Two of these pins per robot hold the ends of a levelling rod, so 400 a year.

The pin sits in a cast boss and sticks out on one side only. Measure from the boss's outer face, inward. The boss is 38 mm long and about 64 mm across, with a 30 mm bore and four M4 threads on a 42 mm circle in its outer face. The rod end's ball has a 20 mm bore and is 16 mm wide, from 47 to 63 mm; the eye round it is 53 mm across and must tilt freely.

A separate cap on the far side clamps the ball against the pin. It is held by an M10 screw on the axis.

The rod pushes and pulls across the pin with up to 10 kN. It must come out with hand tools. Dusty hall, 5 to 40 °C.

The ball hangs 17 mm beyond the boss, so the pin is a cantilever. I keep it at 30 mm until it reaches the ball, then step down to 20 mm. At 10 kN the step sees 10 × 8 = 80 N m, about 110 MPa with the M10 thread's hole taken off; at the boss's face it is about 65 MPa. Quenched and tempered 42CrMo4 yields at about 650 MPa, several times that, which leaves enough for the thread. Reversing load leaves less, so the step's inner corner has a smooth 0.3 mm radius, and no more, to clear the 0.3 mm chamfer in the ball's bore. With it the 110 MPa there count as about 250, against some 350 MPa that the turned steel endures, a margin of 1.4. A sharp corner, with only the 0.1 mm or so that a pointed tool leaves, would make them count as about 280 and cut the margin to 1.25.

The step also makes the shoulder that the ball is clamped against. The thin end stops 0.3 mm short of the ball's far face, so the cap presses on the ball and not on the pin.

A head 54 mm across and 6 mm thick takes four countersunk M4 screws, which keep the pin from turning or walking out. The pin is turned from bar, and its holes are drilled in a jig.

The part in OpenSCAD (millimetres):

```openscad
// Rod pin. Z points inward from the head's outer face; the boss's outer face is at z = 6.

$fn = 96;
eps = 1;

PLAY = 0.04;  // the body is under the boss's bore by half of PLAY
GRIP = 0.01;  // the thin end is under the ball's bore by GRIP
EDGE = 0.5;  // lead-in chamfer
NIP = 0.3;  // a pin ends so far short of its cap, which then clamps the bearing
DRILL_POINT = 140;
PITCH = 1.5;  // M10
CLEARANCE = 4.5;  // M4
SUNK_HEAD = 2.24;  // ISO 10642, in diameters

BOSS = 38;
BOSS_GAP = 9;
PIN_BODY = 30;
PIN_HEAD = [54, 6];  // diameter, thickness
PIN_SCREWS = [42, 4];  // pitch circle, count
ROD_BALL = [20, 29, 16];  // bore, outside diameter, width
STEP_RADIUS = 0.3;  // turned smooth in the step's inner corner; more would foul the chamfer in the ball's bore
PIN_SHOULDER = PIN_HEAD[1] + BOSS + BOSS_GAP;
PIN_END = PIN_SHOULDER + ROD_BALL[2] - NIP;

// The turned pin, with every outer corner broken.
module turned() {
    head = PIN_HEAD[0] / 2;
    body = (PIN_BODY - PLAY / 2) / 2;
    thin = (ROD_BALL[0] - GRIP) / 2;
    rotate_extrude()
        polygon([
            [0, 0],
            [head - EDGE, 0],
            [head, EDGE],
            [head, PIN_HEAD[1] - EDGE],
            [head - EDGE, PIN_HEAD[1]],
            [body, PIN_HEAD[1]],
            [body, PIN_SHOULDER - EDGE],
            [body - EDGE, PIN_SHOULDER],
            for (a = [270 : -15 : 180])
                [thin + STEP_RADIUS * (1 + cos(a)), PIN_SHOULDER + STEP_RADIUS * (1 + sin(a))],
            [thin, PIN_END - EDGE],
            [thin - EDGE, PIN_END],
            [0, PIN_END]
        ]);
}

// A through hole going up from its countersunk mouth at z = 0.
module countersunk(m, d, depth) {
    r = d / 2;
    head = SUNK_HEAD * m / 2;
    rotate_extrude()
        polygon([
            [0, -eps],
            [head, -eps],
            [head, 0],
            [r, head - r],
            [r, depth + eps],
            [0, depth + eps]
        ]);
}

// A blind tapped hole going down from its mouth at z = 0.
module tapped(d, pitch, depth) {
    r = d / 2;
    core = (d - pitch) / 2;
    end = depth + 2 * pitch;  // how far the drill's full diameter goes
    rotate_extrude()
        polygon([
            [0, eps],
            [0, -end - core / tan(DRILL_POINT / 2)],
            [core, -end],
            [core, -depth],
            [r, -depth],
            [r, eps]
        ]);
}

difference() {
    turned();

    for (k = [0 : PIN_SCREWS[1] - 1])
        rotate([0, 0, k * 360 / PIN_SCREWS[1]])
            translate([PIN_SCREWS[0] / 2, 0, 0])
                countersunk(4, CLEARANCE, PIN_HEAD[1]);

    translate([0, 0, PIN_END])
        tapped(10, PITCH, 22);
}
```
